Base of a rooftop junction box for solar wiring, 100,000 a year. It lies on shingles of 2:12 pitch or steeper, keeps rain out of a 44 mm roof hole beneath it and drains condensation.

Datum: underside, y uphill.
- Lid screws: (±84, 0), (±84, 146.5), (0, 185.7). The rim's outer face lies 5.8 mm outside the lines joining them. The screws form 4.8 mm threads 10.8 to 21.2 mm below the rim; undone, their 10.4 mm of thread must turn free.
- Earth bar: 42.5 x 9 x 14 mm, centred at (0, 163), 15 mm up, held by one 4.2 x 25 mm screw. A groove 2.2 x 1 mm along its underside must pass on 4 N m.
- Roof: four 4.8 mm screws with 9 x 1.5 mm rubber washers, and a 5 mm sealant bead.
- Cable entries: 28 mm, drilled on site in floor and walls.

Flame-retardant, -35 to +75 °C, sun. Room 320 x 325 x 80 mm; press 350 t.

The lid's screw pattern already has a peak uphill, so the walls follow it and part the runoff. I mould box and flashing as one piece in flame-retardant polycarbonate, which leaves no joint for water. The flashing is 280 x 290 mm: at 38 MPa in the cavity it needs about 313 t.

Everything pulls straight. Walls have 0.5 degree of draft on each face and grow from 2.6 to 3.8 mm. The lid bosses are cored 47 mm from below to avoid thick sections. Above, a 5.2 mm lead hole 10.8 mm deep frees an undone screw, and a 4.3 mm pilot takes its thread.

Roof screws sit in cups 1.6 mm above the floor, clear of water. Two weep holes drain through the foot of the downhill wall. Underneath, a groove open downhill guides the sealant round the roof hole and all four screws.

The bar's pedestal has a blind pilot 12 mm deep for the 11 mm of screw, and a 1.8 mm rib as its key. A smooth, outlined zone shows where the floor may be drilled. Its three drill dimples lie at (±32, 72) and (0, 110), where a 28 mm entry and its 32 mm sealing washer stay wholly inside the groove round the zone. Centred on (±39, 82), an entry would run 3.5 mm past the outline, and on (0, 58) 9 mm, and the groove would then lead water into the roof. The model below is drilled at (0, 110), so only the other two dimples show.

The part in FreeCAD (millimetres):

```python
"""Body."""

import FreeCAD as App
import Part
from FreeCAD import Vector
from math import radians, sin, sqrt, tan

HALF_WIDTH, EAVE_Y, PEAK_SLOPE = 84, 146.5, 25
HEIGHT, FLOOR = 72, 3
RIM_IN, RIM_OUT = 3.2, 5.8  # the rim's edges, from the line through the lid bosses
DRAFT = 0.5  # on both sides of the polished walls
FLASHING_W, FLASHING_L, FLASHING_T = 280, 290, 2.4  # it lies on one shingle course, and the next ones lap over it
FLASHING_FOOT, FLASHING_RADII = -8, (4, 35)  # its downhill edge; its downhill and uphill corners
LID_BOSS_R, LID_BOSS_BLEND, ROOT_R = 5.2, 2.5, 0.8
LID_PILOT_D, LID_PILOT_DEPTH = 4.3, 11.7  # below the lead hole
LID_LEAD_D, LID_LEAD_DEPTH, LID_SINK_D = 5.2, 10.8, 6.8  # room for the whole thread of an undone lid screw
CORE_D, CORE_DEPTH = 7.5, 47  # the lid bosses are cored from below
DECK_HOLES = [(x, y) for y in (53, 128) for x in (-65, 65)]
DECK_BOSS_D, DECK_SEAT, DECK_HOLE_D = 12.5, 4.6, 5.5
CUP_D, CUP_DEPTH = 10, 1.8  # the cup keeps a washer from spreading, and stops the screw once it is full
WEEPS, WEEP_SIZE = [(-65.5, 1), (65.5, 1)], (10.5, 6)
DRAIN_W, DRAIN_L, DRAIN_H = 8, 12, 4  # from each weep hole out through the foot of the wall
ZONE_HALF, ZONE_FOOT, ZONE_EAVE, ZONE_R, ZONE_GROOVE = 49.5, 53, 143.5, 9, 0.8
DIMPLES, DIMPLE_D, DIMPLE_DEPTH = [(-32, 72), (32, 72), (0, 110)], 5, 1.5  # a 32 mm washer fits inside the groove
HATCH_PITCH, HATCH_DEPTH, SUNK = 6.35, 0.25, 0.4
PAD_D, PEAK_PAD_Y, PEAK_PAD_D = 12.5, 173, 9
PADS = [(side * x, y, PAD_D / 2) for x, y in ((70, 142.5), (76, 67.5), (76, 41.5), (30, 10)) for side in (-1, 1)]
PADS.append((0, PEAK_PAD_Y, PEAK_PAD_D / 2))
SEALANT_GUIDE = [(12, 8), (74, 40), (74, 141.5), (0, 176)]  # half of a horseshoe that is open downhill
GUIDE_W, GUIDE_DEPTH = 4, 0.5
ENTRY_D = 28  # 3/4 trade size knockout, for gland and clamp
BAR_Y, BAR_Z = 163, 15
BAR_L = 42.5
BAR_HOLE_D, BAR_PILOT_D = 4.5, 3.5
BAR_BOSS_D, SPARE_BOSS_X, RIB_T, GUSSET_L = 8.5, 24.5, 1.8, 7
KEY_H = 0.8
GLAND_X, GLAND_Z = -8.5, 26  # where the installer drills
CLAMP_Y = 110
LEAN = tan(radians(DRAFT))
WALL_ENTRY = App.Placement(
    Vector(GLAND_X, -RIM_OUT - (HEIGHT - GLAND_Z) * LEAN, GLAND_Z),
    App.Rotation(Vector(1, 0, 0), 90 + DRAFT),
)  # square to the wall's inner face
FLOOR_ENTRY = App.Placement(Vector(0, CLAMP_Y, FLOOR), App.Rotation())


def house(half, foot, eave):
    return [(-half, foot), (half, foot), (half, eave), (0, eave + half * tan(radians(PEAK_SLOPE))), (-half, eave)]


CORNERS = house(HALF_WIDTH, 0, EAVE_Y)


def rectangle(x, y, width, length):
    """The corners of a rectangle about (x, y)."""
    w, l = width / 2, length / 2
    return [(x - w, y - l), (x + w, y - l), (x + w, y + l), (x - w, y + l)]


def polygon(points):
    return Part.makePolygon([Vector(*p) for p in points + points[:1]])


def rounded(points, radii, closed=True):
    """A wire along the points, with a radius at each."""
    points = [Vector(*p) for p in points]
    bends = []
    for before, at, after, r in zip(points[-1:] + points[:-1], points, points[1:] + points[:1], radii):
        back, ahead = (before - at).normalize(), (after - at).normalize()
        half = back.getAngle(ahead) / 2
        inward = (back + ahead).normalize()
        bends.append((at + back * (r / tan(half)), at + inward * (r / sin(half) - r), at + ahead * (r / tan(half))))
    edges = []
    for i, (start, middle, end) in enumerate(bends):
        last = bends[i - 1][2]
        if (i > 0 or closed) and last.distanceToPoint(start) > 1e-6:
            edges.append(Part.LineSegment(last, start).toShape())
        if radii[i] > 0:
            edges.append(Part.Arc(start, middle, end).toShape())
    return Part.Wire(edges)


def disc(x, y, radius):
    return Part.Face(Part.Wire(Part.makeCircle(radius, Vector(x, y, 0))))


def drafted(wire, height, draft):
    """A solid that narrows from a wire on z = 0, up or down to the height."""
    end = wire.makeOffset2D(-abs(height) * tan(radians(draft)))
    return Part.makeLoft([wire, end.translated(Vector(0, 0, height))], True, True)


def level_edges(shape, z):
    return [e for e in shape.Edges if e.BoundBox.ZMin > z - 0.01 and e.BoundBox.ZMax < z + 0.01]


def outline(reach):
    """The box's plan, so far outside the lid bosses."""
    return polygon(CORNERS).makeOffset2D(reach)


def bend(centre, radius, start, end):
    """The arc about a centre from one direction to another."""
    start, end = Vector(start).normalize(), Vector(end).normalize()
    middle = (start + end).normalize()
    return Part.Arc(centre + start * radius, centre + middle * radius, centre + end * radius)


def room_plan(inset):
    """The inside of the walls and lid bosses, so far in from its shape at the rim."""
    boss, blend = LID_BOSS_R + inset, LID_BOSS_BLEND - inset
    # From a boss's centre to the centres of its blends
    out = RIM_IN - LID_BOSS_BLEND
    along = sqrt((LID_BOSS_R + LID_BOSS_BLEND) ** 2 - out**2)
    points = [Vector(*p) for p in CORNERS]
    arcs = []
    for before, at, after in zip(points[-1:] + points[:-1], points, points[1:] + points[:1]):
        d1, d2 = (at - before).normalize(), (after - at).normalize()
        n1, n2 = Vector(d1.y, -d1.x, 0), Vector(d2.y, -d2.x, 0)
        c1, c2 = n1 * out - d1 * along, n2 * out + d2 * along
        arcs.append(bend(at + c1, blend, n1, c1 * -1))
        arcs.append(bend(at, boss, c1, c2))
        arcs.append(bend(at + c2, blend, c2 * -1, n2))
    edges = []
    for i, arc in enumerate(arcs):
        if i % 3 == 0:
            edges.append(Part.LineSegment(arcs[i - 1].EndPoint, arc.StartPoint).toShape())
        edges.append(arc.toShape())
    return Part.Wire(edges)


def pilot(d, depth, top):
    """A drafted blind hole for a thread-forming screw."""
    return Part.makeCone(d / 2 - depth * LEAN, d / 2, depth, top - Vector(0, 0, depth))


def washer_cup(foot):
    """A boss whose rim surrounds a rubber washer on z = 0."""
    rim, cup = DECK_BOSS_D / 2, CUP_D / 2
    boss = Part.makeCone(rim + 0.2, rim, foot + CUP_DEPTH, Vector(0, 0, -foot))
    return boss.cut(Part.makeCone(cup, cup + 0.05, CUP_DEPTH))


def drilling_zone():
    return rounded(house(ZONE_HALF, ZONE_FOOT, ZONE_EAVE), [ZONE_R] * 5)


def smooth_floor():
    """The drilling zone and the ejector pads."""
    return [Part.Face(drilling_zone())] + [disc(x, y, r) for x, y, r in PADS]


def horseshoe(width):
    """The sealant's track round the deck screws and the drilling zone."""
    points = SEALANT_GUIDE + [(-x, y) for x, y in SEALANT_GUIDE[-2::-1]]
    track = rounded(points, [0] + [15] * (len(points) - 2) + [0], closed=False)
    return Part.Face(track.makeOffset2D(width / 2))


def drains():
    return [drafted(polygon(rectangle(x, y - DRAIN_L / 2, DRAIN_W, DRAIN_L)), DRAIN_H, 3) for x, y in WEEPS]


def hatch(angle):
    """V grooves over the part of the floor that must not be drilled."""
    y, z = -2 * HALF_WIDTH, FLOOR - HATCH_DEPTH
    profile = Part.makePolygon([Vector(0, y, z), Vector(1, y, z + 1), Vector(-1, y, z + 1), Vector(0, y, z)])
    groove = Part.Face(profile).extrude(Vector(0, 4 * HALF_WIDTH, 0))
    grooves = Part.makeCompound([groove.translated(Vector(i * HATCH_PITCH, 0, 0)) for i in range(-27, 28)])
    grooves = grooves.rotated(Vector(0, 0, 0), Vector(0, 0, 1), angle)

    slot_w = BAR_BOSS_D + 1.5
    slot = rounded(rectangle(0, BAR_Y, 2 * (SPARE_BOSS_X + GUSSET_L + 1), slot_w), [slot_w / 2] * 4)
    kept = smooth_floor() + [disc(x, y, DECK_BOSS_D / 2 + 1) for x, y in CORNERS + DECK_HOLES] + [Part.Face(slot)]
    area = Part.Face(outline(RIM_IN - 2)).cut(kept)
    return grooves.common(area.extrude(Vector(0, 0, FLOOR + 1)))


drilled = True

downhill, uphill = FLASHING_RADII
flashing = drafted(
    rounded(
        rectangle(0, FLASHING_FOOT + FLASHING_L / 2, FLASHING_W, FLASHING_L),
        [downhill, downhill, uphill, uphill],
    ),
    FLASHING_T,
    2,
)
wall_h = HEIGHT - FLASHING_T
box = drafted(outline(RIM_OUT + wall_h * LEAN), wall_h, DRAFT).translated(Vector(0, 0, FLASHING_T))
body = flashing.fuse(box).removeSplitter()
# The foot of the walls, without the flashing's own edges
foot = [
    e
    for e in level_edges(body, FLASHING_T)
    if abs(e.CenterOfMass.x) < 100 and FLASHING_FOOT + 1 < e.CenterOfMass.y < 200
]
body = body.makeFillet(ROOT_R, foot)

room = Part.makeLoft(
    [
        room_plan(0).translated(Vector(0, 0, HEIGHT)),
        room_plan((HEIGHT - FLOOR) * LEAN).translated(Vector(0, 0, FLOOR)),
    ],
    True,
    True,
)
room = room.makeFillet(ROOT_R, level_edges(room, FLOOR))
body = body.cut(room)

# The drilling zone is level with the floor; a groove leads water round it
zone = drafted(drilling_zone(), -SUNK, 45).translated(Vector(0, 0, FLOOR))
island = drafted(drilling_zone().makeOffset2D(-ZONE_GROOVE), SUNK, 45).translated(Vector(0, 0, FLOOR - SUNK))
pads = [Part.makeCone(r - SUNK, r, SUNK, Vector(x, y, FLOOR - SUNK)) for x, y, r in PADS]
body = body.cut([zone.cut(island)] + pads)

# Lid bosses: pilot holes above, cores below
holes = []
for x, y in CORNERS:
    holes.append(Part.makeCone(0, LID_SINK_D / 2, LID_SINK_D / 2, Vector(x, y, HEIGHT - LID_SINK_D / 2)))
    holes.append(pilot(LID_LEAD_D, LID_LEAD_DEPTH, Vector(x, y, HEIGHT)))
    holes.append(pilot(LID_PILOT_D, LID_PILOT_DEPTH, Vector(x, y, HEIGHT - LID_LEAD_DEPTH)))
    holes.append(Part.makeCone(CORE_D / 2, CORE_D / 2 - CORE_DEPTH * LEAN, CORE_DEPTH, Vector(x, y, 0)))
body = body.cut(holes)

# Deck screws seat above any water on the floor
cups = [washer_cup(DECK_SEAT - FLOOR).translated(Vector(x, y, DECK_SEAT)) for x, y in DECK_HOLES]
body = body.fuse(cups).removeSplitter()
body = body.cut([Part.makeCylinder(DECK_HOLE_D / 2, HEIGHT, Vector(x, y, 0)) for x, y in DECK_HOLES])

# Pedestal of the ground bar: three bosses on a rib
rib_foot = polygon(rectangle(0, BAR_Y, 2 * (SPARE_BOSS_X + GUSSET_L), RIB_T + 0.4))
rib_top = polygon(rectangle(0, BAR_Y, 2 * SPARE_BOSS_X + BAR_BOSS_D + 1, RIB_T))
rib = Part.makeLoft(
    [rib_foot.translated(Vector(0, 0, FLOOR - SUNK)), rib_top.translated(Vector(0, 0, BAR_Z))], True, True
)
bar_bosses = [
    Part.makeCone(BAR_BOSS_D / 2 + 0.2, BAR_BOSS_D / 2, BAR_Z - FLOOR + SUNK, Vector(x, BAR_Y, FLOOR - SUNK))
    for x in (-SPARE_BOSS_X, 0, SPARE_BOSS_X)
]
key_gap = BAR_HOLE_D + 2
keys = [
    drafted(polygon(rectangle(side * (BAR_L + key_gap) / 4, BAR_Y, (BAR_L - key_gap) / 2, RIB_T)), KEY_H, 1).translated(
        Vector(0, 0, BAR_Z)
    )
    for side in (-1, 1)
]
body = body.fuse([rib] + bar_bosses).removeSplitter()
body = body.fuse(keys).removeSplitter()
body = body.cut(
    [pilot(BAR_PILOT_D, BAR_Z - FLOOR, Vector(x, BAR_Y, BAR_Z)) for x in (-SPARE_BOSS_X, 0, SPARE_BOSS_X)]
)

# Weep holes and drill dimples
weeps = [
    drafted(rounded(rectangle(x, y, *WEEP_SIZE), [2] * 4), -FLOOR - ROOT_R, 2).translated(
        Vector(0, 0, FLOOR + ROOT_R)
    )
    for x, y in WEEPS
]
dimples = [
    Part.makeCone(DIMPLE_D / 2 - 1, DIMPLE_D / 2, DIMPLE_DEPTH, Vector(x, y, FLOOR - DIMPLE_DEPTH))
    for x, y in DIMPLES
]
body = body.cut(weeps + dimples)

# Sealant guide and drains underneath
body = body.cut(horseshoe(GUIDE_W).extrude(Vector(0, 0, GUIDE_DEPTH)))
body = body.cut(drains())

if drilled:
    for entry in (WALL_ENTRY, FLOOR_ENTRY):
        knockout = Part.makeCylinder(ENTRY_D / 2, 14, Vector(0, 0, -7))
        body = body.cut(knockout.transformed(entry.toMatrix()))

for angle in (-45, 45):
    body = body.cut(hatch(angle))

result = body
Part.show(result)
```
